- Keeps chips and cutting oil off a slideway and its ball screw on a gear hobbing head. The slide moves 450 and leaves up to that length of way bare behind its end.
- Datum: u outward from the slide's end face; x forward from the back of the head's flange; z from the slide's middle.
- Slide: z = ±280. Its front is stepped back to x = 200 over the last 31, with M8 threads at u = -15, z = ±220. Its rear strips reach back to x = 84.5.
- Beside the way stand the head's flange, whose front is at x = 60, and the screw's bearing housing, which reaches x = 193. Neither moves with the slide.
- With the way fully covered by the slide, a motor plug is centred on u = 516.
- The head swivels 45 degrees each way.
- Yearly need: 6.

A bellows would need a fixing at both ends and would fill with chips. Here there is free room beyond the way, so a stiff cover can simply ride along with the slide.

It is a U of 1.9 mm sheet, cut by laser, folded twice and painted. Six a year need no tool.

It reaches 470 past the slide: the 450 that can lie bare, and 20 over the end of the way. At the other end of the stroke that still leaves 46 to the middle of the motor plug.

The web lies at x = 200 in the slide's step and passes 7 in front of the bearing housing. The flanges stand 3 clear of the slide above and below. They end at x = 80, which covers the rear strips and leaves 20 to the head's flange.

The folds make the sheet stiff enough to be held at one end. It weighs about 6 kg, so the two M8 screws, 440 apart, each take some 60 N x 0.235 m / 0.44 m = 32 N, beside half the weight.

The part in OpenSCAD (millimetres):

```openscad
// Shift apron. x and z are as in the brief; y runs against u, and the slide's end face (u = 0) lies at y = SHIFT_Y = -575.

$fn = 96;
eps = 0.01;

CLEAR_8 = 9;  // ISO 273
SHEET_2 = 1.9;
Y_TRAVEL = 225;
GUIDE_Y = 800;
SHIFT_Y = Y_TRAVEL - GUIDE_Y;
SHIFT_Z = 280;
// the apron goes with the slide, and covers the way and screw that it leaves bare
APRON_X = 200;
APRON_BACK = 80;
APRON_LAP = 30;
APRON_Y = [SHIFT_Y - 2 * Y_TRAVEL - 20, SHIFT_Y + APRON_LAP];
APRON_BEND = SHEET_2;  // inside radius
APRON_SCREWS = [for (z = [-220, 220]) [APRON_X, SHIFT_Y + APRON_LAP / 2, z]];


// A block from back to front, 2 * half wide, with its front corners rounded.
module rounded_front(back, front, half, radius) {
    hull() {
        translate([back, -half])
            square([1, 2 * half]);
        for (s = [-1, 1])
            translate([front - radius, s * (half - radius)])
                circle(radius);
    }
}

// The section of the bent sheet, drawn in x, z.
module folded() {
    difference() {
        rounded_front(APRON_BACK, APRON_X + SHEET_2, SHIFT_Z + 3 + SHEET_2, APRON_BEND + SHEET_2);
        rounded_front(APRON_BACK - eps, APRON_X, SHIFT_Z + 3, APRON_BEND);
    }
}

module apron() {
    difference() {
        translate([0, APRON_Y[1], 0])
            rotate([90, 0, 0])
                linear_extrude(APRON_Y[1] - APRON_Y[0])
                    folded();
        for (screw = APRON_SCREWS)
            translate(screw - [eps, 0, 0])
                rotate([0, 90, 0])
                    cylinder(d = CLEAR_8, h = SHEET_2 + 2 * eps);
    }
}

apron();
```
